- Keeps grit and spray out of the gap between a swinging arm and a fixed housing, where a dry brake pad runs.
- Datum: the arm's flat face. A round spigot stands on it, 69.2 mm across and 1.5 mm high.
- The housing's machined rim faces the arm 2.5 mm above the datum, from 69.2 to 76.4 mm diameter.
- Motion: swings of up to 35°, mostly a few degrees at each engine stroke. The seal should add little drag.
- Air from -30 to 100 °C, some oil mist, no greasing.
- 30,000 a year, fitted by hand without glue.

A V-ring suits a face that swings past another: its body grips one part and a thin lip wipes the other. NBR takes the oil mist, and the ring is compression-moulded with the parting line away from the wiping edge.

The bore is 68.2 mm, 1.5% under the spigot, so the ring holds itself by stretch. The body is 1.2 mm high, just under the spigot's 1.5 mm.

From its root the lip leans outward and rises to 3.0 mm. The rim is at 2.5 mm, so it bends the lip back by 0.5 mm; the lip is thin, so the drag stays small. Its wiping edge is 74.4 mm across as moulded; the stretch over the spigot adds about 1 mm and the bending 0.8 mm, so it runs at about 76.2 mm diameter, only 0.1 mm inside the rim's outer edge. Moulding scatter can carry it over that edge, whose corner would then scrape the lip. Before the mould is cut, the lip must move in by 0.5 mm (SEAL_R 37.3 and SEAL_ROOT 1.2), so that it runs at about 75.3 mm. Because the lip points outward, dirt that lands on it is led away from the gap.

The part in OpenSCAD (millimetres):

```openscad
// Dust seal. A V-ring: its body grips the arm's deck, and its thin lip wipes the cup's rim.

$fn = 96;

RIM = 2.5;
TRACK_R = 34.6;
DECK_R = TRACK_R;
SEAL_R = 37.8;
SEAL_BASE = 1.2;
SEAL_STRETCH = 0.015;
SEAL_H = RIM + 0.5;  // the cup's rim bends the lip back
SEAL_ROOT = 1.5;
SEAL_TIP = 0.6;
ROOT_FILLET = 0.15;

bore = DECK_R * (1 - SEAL_STRETCH);
root = DECK_R + 0.1;

// the fillet in the notch between the body and the lip
lip_angle = atan2(SEAL_H - SEAL_TIP - SEAL_BASE, SEAL_R - root - SEAL_ROOT);
fillet_x = root + SEAL_ROOT + ROOT_FILLET / tan(lip_angle / 2);
fillet_y = SEAL_BASE + ROOT_FILLET;
fillet_steps = 24;

module section() {
    polygon(concat(
        [[bore, 0], [SEAL_R, 0], [SEAL_R, SEAL_BASE]],
        [for (i = [0 : fillet_steps])
            let (a = 270 - i * (180 - lip_angle) / fillet_steps)
            [fillet_x + ROOT_FILLET * cos(a), fillet_y + ROOT_FILLET * sin(a)]],
        [[SEAL_R, SEAL_H - SEAL_TIP], [SEAL_R - SEAL_TIP, SEAL_H],
         [root, SEAL_BASE], [bore, SEAL_BASE]]
    ));
}

module seal() {
    rotate_extrude($fn = 360) section();
}

seal();
```
